- Job: lower deck of a 2.4 kg four-rotor aircraft. It ties arms, legs and payload rails together and distributes up to 68 A at 14.8 V to four motor controllers.
- Datum: plate centre, nose toward −y, mm.
- Arms on the four 45° diagonals: two M2.5 screws each, 62.6 out and 11.6 to either side. Each arm pulls with 106 N in the plate's plane.
- Leg sockets below: M3 at (±52, ±13.5) and (±35, ±24). Each leg brings 164 N on landing.
- Rail hangers below: M2.5 at (±23.2, ±64) and (±36.8, ±64).
- Power board above: M2.5 at (±22, 20) and (±9, 2).
- Solder pads on top: battery feed + at (−41, −13.5) and − at (−41, 13.5); each controller 52 out on its arm's diagonal and 8.8 to either side, + on the clockwise side seen from above; payload supply + at (−37, −4.7) and − at (−37, 4.7).
- Mast foot: four M2.5 on a 16.2 radius round (0, −77).
- Radio: 44 × 24 tape pad centred on (0, 80).
- Optional fixed battery plug: + pin at (−8, 74) and − pin at (−8, 81.2).
- 4,000 a year.

The plate must be a structure and a conductor at once, so I make it as a circuit board: copper-clad glass-epoxy, drilled and routed. Carbon plate would short the supply.

Bare laminate carries no current, so the plate has 70 µm of copper on each face, plus above and minus below. At full thrust 34 A cross the middle, where 45 mm of copper lie between the central slot and the windows: 34/(45 × 0.07) = 11 A/mm², which so broad a sheet sheds easily. All pads are on top, so the minus comes up to them through 0.5 mm plated vias at 2 A each: nine at each controller's pad, four at the payload's for up to 8 A, and 42 at the battery's, which needs (68 + 8)/2 = 38. Black solder mask covers all copper but the pads. It also plugs the vias from below, so that no solder runs through and holds the plate off the leg socket. The battery supply has no fuse, so a screw that touches both faces would be a dead short. I therefore keep copper out of an 8 mm circle round every screw and spare hole, 0.5 mm back from every routed edge, and off everything forward of y = −55, where the mast's aluminium foot stands. The plating in the vias and in the three 4.5 mm holes at the tail joins both faces as well. Each, with its pad, may touch only its own pole's copper and must be 0.5 mm clear of the other's; the hole at (10, 80) may touch neither. The program draws the laminate with all its holes and vias; the copper's artwork follows these rules.

At 1.5 mm thick, an arm's 106 N over two screws bears with 53/(2.5 × 1.5) = 14 MPa, which is low for this laminate.

The outline follows the fixings. The middle is 113 mm wide for the leg sockets and steps in to 80 mm past the arms. A 57 mm wide tab at each end carries the mast and the radio, for a length of 196 mm. The outline's corners are rounded to 2.5 mm.

M2.5 screws get 2.7 mm holes and M3 screws 3.4 mm. The mast's four screws pass through three long slots, and two of the power board's screws use another pair. Plated holes of 4.5 mm take the optional plug. Its pins come up through the radio's tape pad, so a kit with this plug must carry its radio elsewhere. The brief fixes both places, so where that radio goes is for the lead engineer to choose. There are two 21 × 13 mm windows on the centre line, and ten spare 2.7 mm holes.

CAD program (CadQuery, mm):

```python
"""Lower plate."""

import math

import cadquery as cq

SIDES = (1, -1)
CORNERS = ((1, 1), (-1, 1), (-1, -1), (1, -1))
M25_HOLE, M3_HOLE = 2.7, 3.4
PLATE_T = 1.5  # with 70 µm of copper on each face, plus above and minus below
ARM_ANGLES = (225, 45, 315, 135)  # rotors 1 to 4
HEEL_SCREWS = ((62.6, 11.6), (62.6, -11.6))  # from below
LOWER_EDGE = ((56.5, 41), (40, 57.5), (40, 68.5), (28.5, 68.5), (28.5, 98))  # one quarter
LOWER_WINDOW, LOWER_WINDOW_Y = (21, 13), 44
LOWER_SLOTS = ((0, 0, 28, 3), (9, 0, 19, 3), (-9, 0, 19, 3), (0, -75.5, 39, 3), (16.5, -73.5, 41, 3.4), (-16.5, -73.5, 41, 3.4))  # x, y, length, width
LOWER_SPARE_HOLES = ((22, 20), (29, 20))
TAIL_PADS, TAIL_EYE, TAIL_HOLE_D = {"+": (-8, 74), "-": (-8, 81.2)}, (10, 80), 4.5  # plated: two take an XT60 in kits without the power board
SOCKET_SCREWS = ((52, 13.5), (52, -13.5), (35, 24), (35, -24))
RAIL_X = 30
HANGER_Y = 64
HANGER_SCREW = 6.8
FEED_MINUS, ESC_MINUS, PAYLOAD_MINUS = (-41, 13.5), (52, 8.8), (-37, 4.7)  # solder pads on top; the controllers' along and across each arm
VIA_D, VIA_PITCH = 0.5, 1  # plated, 2 A each: they bring the minus up from the lower face


def mirrored(points):
    """The same points on the other side of the x axis, in reverse order."""
    return [(x, -y) for x, y in reversed(points)]


def round_arms(points):
    """Points given along and across one arm, at all four."""
    turns = [(math.cos(math.radians(angle)), math.sin(math.radians(angle))) for angle in ARM_ANGLES]
    return [(x * c - y * s, x * s + y * c) for c, s in turns for x, y in points]


def quarters(*points):
    return [(sx * x, sy * y) for x, y in points for sx, sy in CORNERS]


def via_grid(pads, columns, rows):
    """Via centres in a grid about each pad."""
    return [
        (x + (i - (columns - 1) / 2) * VIA_PITCH, y + (j - (rows - 1) / 2) * VIA_PITCH)
        for x, y in pads
        for i in range(columns)
        for j in range(rows)
    ]


SOCKET_HOLES = [(side * x, side * y) for side in SIDES for x, y in SOCKET_SCREWS]
HANGER_HOLES = quarters((RAIL_X - HANGER_SCREW, HANGER_Y), (RAIL_X + HANGER_SCREW, HANGER_Y))

half = [*mirrored(LOWER_EDGE), *LOWER_EDGE]
windows = (
    cq.Workplane("XY")
    .pushPoints([(0, side * LOWER_WINDOW_Y) for side in SIDES])
    .rect(*LOWER_WINDOW)
    .extrude(PLATE_T)
    .edges("|Z")
    .fillet(4)
)
plate = (
    cq.Workplane("XY")
    .polyline([*half, *((-x, -y) for x, y in half)])
    .close()
    .extrude(PLATE_T)
    .edges("|Z")
    .fillet(2.5)
    .cut(windows)
)
for x, y, length, width in LOWER_SLOTS:
    plate = plate.cut(cq.Workplane("XY").center(x, y).slot2D(length, width, 90).extrude(PLATE_T))

vias = [
    *via_grid([FEED_MINUS], 6, 7),
    *via_grid(round_arms([ESC_MINUS]), 3, 3),
    *via_grid([PAYLOAD_MINUS], 2, 2),
]
result = (
    plate.faces(">Z")
    .workplane(origin=(0, 0, PLATE_T))
    .pushPoints([*round_arms(HEEL_SCREWS), *HANGER_HOLES, *quarters((RAIL_X, HANGER_Y), *LOWER_SPARE_HOLES)])
    .hole(M25_HOLE)
    .pushPoints(SOCKET_HOLES)
    .hole(M3_HOLE)
    .pushPoints([*TAIL_PADS.values(), TAIL_EYE])
    .hole(TAIL_HOLE_D)
    .pushPoints(vias)
    .hole(VIA_D)
)
```
